In this switch the fuses' own knife blades are the moving contacts. I need the fixed contact that grips them: six a switch, 240,000 a year.

Measure from the copper track on which it stands. The track is 3 mm thick and 10 mm wide there, or 4 mm and 7.85 mm, and has no section to spare.

The blade is 6 mm thick and 15 mm deep, with about 12 mm of its length bare beyond the fuse's body. It comes in straight toward the track and stops with its edge 10 mm in front of it. When the switch is open, that edge is 35 mm in front, and 10 mm of air must remain between blade and contact.

It carries 125 A, and each side should press on the blade with about 78 N, an estimate still to be tested. A steel spring, 6 mm wide, reaches round the track and helps by pressing on each side from outside, 19 mm in front of the track. Contacts are greased and run warm.

Conductor and spring have to be one piece here, so I bend a U from 8 x 1.8 mm strip. Its two leaves have 28.8 mm², 4.3 A/mm².

If a leaf bore the whole force without the steel spring, its root would see 78 x 19.6 / 4.32 = 354 MPa. Pure copper would slacken at that when warm. Age-hardened CuCr1Zr of 540 MPa holds it and still conducts well.

The leaves lean inward to a throat of 5 mm, 20.5 mm from the track, so the 6 mm blade spreads each by 0.5 mm. Beyond the throat they flare to 7.2 mm to catch the blade. They end at 24.8 mm, which leaves 10.2 mm of air when open.

The foot is laser-welded to the track along both outer bends. A 4 mm rivet hole would leave (10 - 4) x 3 = 18 mm² of a 3 mm track. How far the seams soften the leaves' roots has to be tested. At 240,000 a year the jaw is formed on a multi-slide, and silvered after welding.

The model, in CadQuery:

```python
"""Jaw. Drawn as formed, 5 open; its spring closes it to 4.7, and the greased blade spreads it to 6 against 78 N a leaf"""

import cadquery as cq

JAW_T = 1.8
JAW_R = 1.5
JAW_W = 8


def mirrored(half):
    """A symmetric run of points from its right half."""
    return [(-p[0], *p[1:]) for p in half[::-1]] + half


JAW = mirrored([(4.25, JAW_T / 2), (3.37, 20.5), (4.45, 24.6)]), JAW_T, JAW_R


def strip(form, w0, w1):
    """A bent strip with its centre line in XY and its width along Z."""
    points, thick, radius = form
    points = [cq.Vector(*p) for p in points]
    ways = [(b - a).normalized() for a, b in zip(points, points[1:])]
    left, right = [], []
    for point, a, b in zip(points, ways[:1] + ways, ways + ways[-1:]):
        along, turn = a + b, a.cross(b).z
        mitre = cq.Vector(-along.y, along.x) * (thick / 2 / (1 + a.dot(b)))
        for skin, s in ((left, 1), (right, -1)):
            corner = point + mitre * s
            skin.append((corner.x, corner.y, 0 if a is b else radius + thick * (turn * s < 0)))
    corners = left + right[::-1]

    body = (
        cq.Workplane("XY", origin=(0, 0, w0))
        .polyline([(x, y) for x, y, _ in corners])
        .close()
        .extrude(w1 - w0)
    )
    for x, y, r in corners:
        if r:
            body = body.edges(cq.selectors.NearestToPointSelector((x, y, (w0 + w1) / 2))).fillet(r)
    return body


result = strip(JAW, -JAW_W / 2, JAW_W / 2)
```
